A hoe's upright post, a 25 mm square stainless tube with 1.5 mm walls, hangs on one M6 cap screw that passes right across it into a threaded block; the post must swing on this screw when the hoe hits a stone. The joint needs a lining through the tube, 20 a year, that lets the screw be tightened without crushing the walls and carries 2.5 kN across the screw. On the head's side a fixed rail passes the post's face at only 2.5 mm, so the head, 10 mm across and 6 high, may not stand out.

The liner is a turned bush of 304, 25 mm long like the tube is wide, welded in at both faces. It takes the screw's clamping force in place of the thin walls.

Its diameter of 14.8 mm comes from the head and the load. The head needs a counterbore 11 wide and 6.5 deep, which sinks it by 0.5 mm and leaves 1.9 mm of metal round it. If the wall next to the block takes all of the 2.5 kN, it bears 2,500 / (14.8 x 1.5) = 113 MPa. The 6 mm screw in a bare hole would press 278 MPa into the same wall, above its yield of about 205.

Behind the counterbore the bore is 6.6 mm. Both ends have a 0.3 mm chamfer, and all of it is turned from bar.

The part in CadQuery (millimetres):

```python
"""Post liner."""

import cadquery as cq

TOOL = 25
POST_LINER_D, PIVOT_HEAD = 14.8, (11, 6.5)  # the M6's head lies sunk in its liner, and so passes the low rail
CLEAR = {2.5: 2.9, 3: 3.4, 4: 4.5, 5: 5.5, 6: 6.6}

result = (
    cq.Workplane("XY")
    .circle(POST_LINER_D / 2)
    .extrude(TOOL)
    .faces("<Z or >Z")
    .edges()
    .chamfer(0.3)
    .faces("<Z")
    .workplane(origin=(0, 0, 0))
    .cboreHole(CLEAR[6], *PIVOT_HEAD)
)
```
